The tail of a small quadcopter needs one bracket for its video antenna, two receiver aerials and the strain relief of its battery leads. Make 300 a year. Datum: midway between the two tail posts, on the lower deck; y to the rear, z up.

- Posts: 5 mm across, at x = ±14, between decks 25 mm apart. Between plain ends 1.5 mm long they have a fine rolled knurl, 0.1 mm deep, whose crests stand slightly proud. The bracket is pushed on from above and mustn't rattle.
- Antenna socket: 6.35 mm thread, 8 mm hexagon behind the panel, pointing 45 degrees up and back. It mustn't turn when the antenna is tightened.
- Aerials: two tubes, 3 mm outside and 45 mm long, level and at right angles to each other, with at least 31 mm standing free.
- Battery leads: a sleeved pair, 8.4 x 4.8 mm, rises to the rear at 50 degrees through the upper deck at y = -15.8. A 2.5 mm cable tie must hold it, so that a tug doesn't reach the solder.

So many directions in one small piece suit printing, here in PETG and upside down, so the post sleeves stand upright and the sloping faces rise at 45 degrees or steeper.

The two sleeves are as tall as the gap between the decks. Their 5.4 mm bores clear the posts, and three ribs in each reach in to 4.9 mm. The post's plain ends crush each by 0.05 mm and the crests of its knurl, which rolling raises by about half its depth, by about 0.1 mm, which takes out the rattle without a tight bore.

The socket sits in a raked wall, 2.4 mm thick. Behind it two cheeks stand 8.4 mm apart and keep the 8 mm hexagon from turning. Low on the rear, two bosses splayed 45 degrees each way take 9 mm of tube, so 36 mm stands free.

Forward, a ramp with a flat top follows the leads. The tie goes round ramp and leads between a toe and a rib. A tug on the leads presses the ramp against the upper deck.

The part in FreeCAD (millimetres):

```python
"""Antenna mount."""

from math import cos, radians, sin, sqrt
import FreeCAD as App
import Part
from FreeCAD import Vector

BOTTOM_T, TOP_T, POST_H = 2, 1.5, 25
BOTTOM_Z = 2  # the lower deck's underside, above the ground
DECK_Z = BOTTOM_Z + BOTTOM_T
TOP_Z = DECK_Z + POST_H
POST_D = 5
TAIL_POST_X = 14
END_POST_Y = 90.5
LEAD_SLOT_Y = 74.7
MOUNT_SLEEVE, MOUNT_PLAY, MOUNT_WALL, MOUNT_HALF = 8.6, 0.4, 2.4, 6.6  # its cheeks keep the socket's hexagon from turning
MOUNT_H, MOUNT_RIDGE, MOUNT_REACH = POST_H, 9.5, 22
MOUNT_RIB_D, MOUNT_CRUSH, MOUNT_LEAD_IN = 1.6, 0.1, 0.5  # three ribs in each bore are crushed by the post
SADDLE_T, SADDLE_RIB, SADDLE_ROOT, SADDLE_TOE = 3, 3.2, 7, 2  # the battery leads are tied down on it
TUBE_SPLAY, TUBE_X, TUBE_Z, TUBE_FROM, TUBE_BOSS = 45, 6.5, 3.5, 3, (12, 5.6)
AERIAL_TUBE_BORE = 2
AERIAL_TUBE_HOLE = 3.2
SMA_HEX = 8
SMA_HOLE = 6.6
ANTENNA_RAKE = 45
BATTERY_WIRE = 3.5
LEAD_RAKE, LEAD_PITCH = 50, BATTERY_WIRE + 0.1
SLEEVE_FROM, SLEEVE_TO, SLEEVE_T = -13, 4, 0.6  # along the leads, from the middle of the slot
CABLE_TIE_AT = -8.5
CABLE_TIE_W = 2.5
CABLE_TIE_T = 1
X, Y, Z = Vector(1, 0, 0), Vector(0, 1, 0), Vector(0, 0, 1)
BIG = 100


def polar(r, angle, centre=(0, 0)):
    return (centre[0] + r * cos(radians(angle)), centre[1] + r * sin(radians(angle)))


MOUNT_DROP = MOUNT_REACH - MOUNT_RIDGE
MOUNT_FACE = App.Placement(Vector(0, MOUNT_RIDGE + MOUNT_DROP / 2, MOUNT_H - MOUNT_DROP / 2), App.Rotation(X, -ANTENNA_RAKE))
# each tube runs along the y axis of its seat
TUBE_SEATS = [App.Placement(Vector(s * TUBE_X, 0, TUBE_Z), App.Rotation(Z, -s * TUBE_SPLAY)) for s in (-1, 1)]
LEAD_SLEEVE = App.Placement(Vector(0, LEAD_SLOT_Y, TOP_Z + TOP_T / 2), App.Rotation(X, LEAD_RAKE - 90))
SLEEVE_R = LEAD_PITCH / 2 + SLEEVE_T
MOUNT = App.Placement(Vector(0, END_POST_Y, DECK_Z), App.Rotation())


def prism(points, half):
    """A profile of (y, z) points, extruded to both sides of the YZ plane."""
    corners = [Vector(-half, y, z) for y, z in points]
    return Part.Face(Part.makePolygon(corners + corners[:1])).extrude(Vector(2 * half, 0, 0))


def saddle():
    """A ramp under the battery leads. A pull on them presses it against the top plate; the tie lies between its toe and its rib."""
    leads, back = MOUNT.inverse() * LEAD_SLEEVE, SLEEVE_R + SADDLE_T
    toe, root = (CABLE_TIE_AT + s * (CABLE_TIE_W / 2 + 0.1) for s in (-1, 1))
    heel, knee, brow = (at(leads, 0, y, z)[1:] for y, z in ((back, root), (back + SADDLE_T, root), (back, 0)))
    half = LEAD_PITCH / 2 + SLEEVE_R
    ramp = Part.makeBox(2 * half, SADDLE_T, SLEEVE_TO - SLEEVE_FROM, Vector(-half, SLEEVE_R, toe - SADDLE_TOE))
    edges = [e for e in ramp.Edges if e.CenterOfMass.y > back - 0.01 and abs(e.CenterOfMass.x) > half - 0.01]
    ramp = ramp.makeFillet(1, edges)
    hook = prism([
        (back, toe),
        (back, toe - SADDLE_TOE),
        (back + CABLE_TIE_T, toe - SADDLE_TOE),
        (back + CABLE_TIE_T, toe - CABLE_TIE_T),
    ], SADDLE_RIB / 2)
    ramp = ramp.fuse(hook).transformed(leads.toMatrix())
    rib = prism([heel, knee, (0, MOUNT_H - SADDLE_ROOT), (0, MOUNT_H), (brow[0], MOUNT_H), brow], SADDLE_RIB / 2)
    above = Part.makeBox(BIG, BIG, BIG, Vector(-BIG / 2, -BIG / 2, MOUNT_H))
    return ramp.fuse(rib).cut(above).removeSplitter()


def at(place, x=0, y=0, z=0):
    return tuple(place.multVec(Vector(x, y, z)))


low, inset, bore = MOUNT_H - MOUNT_DROP, MOUNT_WALL * sqrt(2), (POST_D + MOUNT_PLAY) / 2
reach, width = TUBE_BOSS
ramp = saddle()

boss = prism([(0, -TUBE_Z), (0, width / 2 + reach), (reach, width / 2), (reach, -TUBE_Z)], width / 2)
behind = Part.makeBox(BIG, BIG, BIG, Vector(-BIG / 2, -BIG, -BIG / 2))
bosses = [boss.transformed(seat.toMatrix()).cut(behind) for seat in TUBE_SEATS]

body = prism([(0, 0), (MOUNT_REACH - low, 0), (MOUNT_REACH, low), (MOUNT_RIDGE, MOUNT_H), (0, MOUNT_H)], MOUNT_HALF)
sleeves = [Part.makeCylinder(MOUNT_SLEEVE / 2, MOUNT_H, Vector(x, 0, 0)) for x in (-TAIL_POST_X, TAIL_POST_X)]
wall = Part.makeBox(2 * TAIL_POST_X, MOUNT_WALL, MOUNT_H, Vector(-TAIL_POST_X, 0, 0))
mount = body.multiFuse(bosses + sleeves + [wall]).removeSplitter()

pocket = prism([
    (0, 0),
    (MOUNT_REACH + low - inset, 0),
    (MOUNT_RIDGE - inset + MOUNT_WALL, MOUNT_H - MOUNT_WALL),
    (MOUNT_WALL, MOUNT_H - MOUNT_WALL),
    (MOUNT_WALL, MOUNT_H - SADDLE_ROOT),  # leaves a lintel for the saddle
    (0, MOUNT_H - SADDLE_ROOT),
], (SMA_HEX + MOUNT_PLAY) / 2)
mount = mount.cut(pocket).fuse(ramp).removeSplitter()

for x in (-TAIL_POST_X, TAIL_POST_X):
    post = Part.makeCylinder(bore, MOUNT_H, Vector(x, 0, 0))
    for angle in (90, 210, 330):
        centre = polar((POST_D - MOUNT_CRUSH + MOUNT_RIB_D) / 2, angle, (x, 0))
        post = post.cut(Part.makeCylinder(MOUNT_RIB_D / 2, MOUNT_H, Vector(*centre, 0)))
    mount = mount.cut(post)
    mount = mount.cut(Part.makeCone(bore + MOUNT_LEAD_IN / 2, bore - MOUNT_LEAD_IN, 3 * MOUNT_LEAD_IN, Vector(x, 0, 0)))

socket = Part.makeCylinder(SMA_HOLE / 2, 2 * MOUNT_WALL, Vector(0, 0, -2 * MOUNT_WALL))
mount = mount.cut(socket.transformed(MOUNT_FACE.toMatrix()))

tube = Part.makeCylinder(AERIAL_TUBE_BORE / 2, reach + AERIAL_TUBE_BORE, Vector(0, -AERIAL_TUBE_BORE, 0), Y)
tube = tube.fuse(Part.makeCylinder(AERIAL_TUBE_HOLE / 2, reach - TUBE_FROM, Vector(0, TUBE_FROM, 0), Y))
for seat in TUBE_SEATS:
    mount = mount.cut(tube.transformed(seat.toMatrix()))

result = mount.removeSplitter()
Part.show(result)
```
